Close the open end of a horizontal steel tube, 34.9 mm outside and 30.9 mm inside, on which an aluminium knee support with a 35.5 mm bore slides. The part must keep the support from coming off when someone pulls it sideways with 200 N, must be removable so that the support can be changed, and is held by a 3 mm spring pin that crosses the tube 10 mm from its end. It sits between a child's knees, with 58 mm to the machine's middle plane, so it should be short and free of sharp edges; the yearly quantity is 120.

A plug with a rim does both jobs. The rim is 40 mm in diameter, so it overlaps the support's bore by 2.2 mm all round; 200 N on that ring is under 1 MPa. It is only 4 mm thick and has a 1 mm chamfer on the edge that faces the child. The rim's other edge, toward the support, is broken by 0.3 mm: left square, it would stand 2.5 mm proud of the tube as a sharp edge, bare whenever the support is slid away. The flat ring that remains carries the 200 N at 0.9 MPa.

The shank is 30.6 mm in diameter, which slips into the tube by hand, and 20 mm long, so the pin passes through its middle. The pin bears on about 92 mm² of plastic, at 2.2 MPa. Driving it out frees the plug.

Acetal is soft enough not to mark the aluminium that runs against it and needs no coating. I turn it from rod and drill the cross hole, since a mould wouldn't pay at 120 a year.

The model, in CadQuery:

```python
"""Arm stop."""

import cadquery as cq

INCH = 25.4
SLIDE_D = 1.375 * INCH  # outside of the tube that is plugged
SLIDE_WALL = 2
GLIDE_SHANK = 20
SHANK_PLAY = 0.3
PLUG_PIN_D, PLUG_PIN_AT = 3, 10  # spring pins through tube and plug
CAP_H, ARM_STOP_D = 4, 40  # the rim's thickness and diameter


def pin_hole(z, tube):
    """Right across a tube on the z axis, or across its plug."""
    return cq.Workplane("YZ", origin=(0, 0, z)).circle(PLUG_PIN_D / 2).extrude(tube / 2, both=True)


def make_arm_stop():
    """Plugs the knee arm's inner end; its rim keeps the knee support on."""
    shank_d = SLIDE_D - 2 * SLIDE_WALL - SHANK_PLAY
    rim = (
        cq.Workplane("XY")
        .circle(ARM_STOP_D / 2)
        .extrude(CAP_H)
        .faces(">Z")
        .edges()
        .chamfer(1)
        .faces("<Z")
        .edges()
        .chamfer(0.3)  # bare when the knee support is slid away
    )
    shank = (
        cq.Workplane("XY")
        .circle(shank_d / 2)
        .extrude(-GLIDE_SHANK)
        .faces("<Z")
        .edges()
        .chamfer(1)
    )
    return rim.union(shank).cut(pin_hole(-PLUG_PIN_AT, SLIDE_D))


result = make_arm_stop()
```
